The frame under a robot's tote shelf has two parallel spines of 25 mm square steel tube, with 139 mm between their facing sides. Arms of the same height stick out sideways from the spines at four places and hold up the shelf's edges. This part goes between the spines, in line with each pair of arms.

It has to:
- carry an arm's bending moment across to the other spine, so that the spines aren't twisted;
- stand a 50 kg load set down at the tip of one arm, 227 mm out from its spine;
- not stand above the spines' top faces, on which the shelf's skin lies;
- be welded in place, and coated with the frame.

Numbers: 800 a year.

Fifty kilograms at an arm's tip bends the joint by 500 N x 227 mm = 114 N m. The tie continues the arm on the other side of the spine, so it should be as strong as the arm and just as high. I use 25 x 25 x 2 square tube in mild steel S235. Its section modulus is about 1,200 mm³, which gives 95 MPa under that load.

At the spines' full height, the tie's top and bottom walls line up with theirs. The moment then passes as a straight push and pull through the welds, and the top stays flush under the skin. The weld can run all round.

The piece is 139 mm long, with two square saw cuts and no holes.

The model, in CadQuery:

```python
"""Shelf tie. Carries the arms' moment from spine to spine"""

import cadquery as cq

POST_Y = 82
SPINE = 25
SPINE_WALL = 2
SPINE_R = 4


def rounded_bar(w, h, radius, length):
    return cq.Workplane("YZ").rect(w, h).extrude(length).edges("|X").fillet(radius)


def tube(w, h, wall, radius, length):
    bore = rounded_bar(w - 2 * wall, h - 2 * wall, radius - wall, length)
    return rounded_bar(w, h, radius, length).cut(bore)


length = 2 * POST_Y - SPINE

result = tube(SPINE, SPINE, SPINE_WALL, SPINE_R, length)
```
